Three motor leads pass through a slot in an aluminium motor seat on their way to the speed controller below. The rotor shakes them at up to 100 Hz, and the metal must not wear through their insulation.

What it has to do:
- fill a round-ended slot 18 x 7 mm through a 4 mm plate;
- pass three leads of 3.5 mm, side by side along the slot, and keep them apart;
- stand no prouder than the plate on its upper face, where the motor's base lies flat over the slot;
- stay in place for good, outdoors and in light rain;
- 80 pieces a year.

The motor's base covers the upper face of the plate, so a grommet with a lip on each side has no room. A plain plug as thick as the plate, bonded in, does the job. EPDM stands weather and is soft against insulation, and a flat shape can be laser-cut from 4 mm sheet without a mould.

The outline is 17.9 x 6.9 mm, 0.1 under the slot, for the adhesive. Three 3.5 mm holes fit the leads closely. At a pitch of 5 mm there is 1.5 mm of rubber between leads, 1.7 mm at the sides and 2.2 mm at the ends, so no lead can reach metal or its neighbour.

CAD program (CadQuery, mm):

```python
"""Phase grommet. Bonded into the seat's slot; it keeps the three phase leads off the metal."""

import cadquery as cq

SEAT_T = 4
PHASE_SLOT = (18, 7)
PHASE_D = 3.5
PHASE_PITCH = 5

result = (
    cq.Workplane("XY")
    .slot2D(*(size - 0.1 for size in PHASE_SLOT), angle=90)
    .extrude(SEAT_T)
    .pushPoints([(0, k * PHASE_PITCH) for k in (-1, 0, 1)])
    .circle(PHASE_D / 2)
    .cutThruAll()
)
```
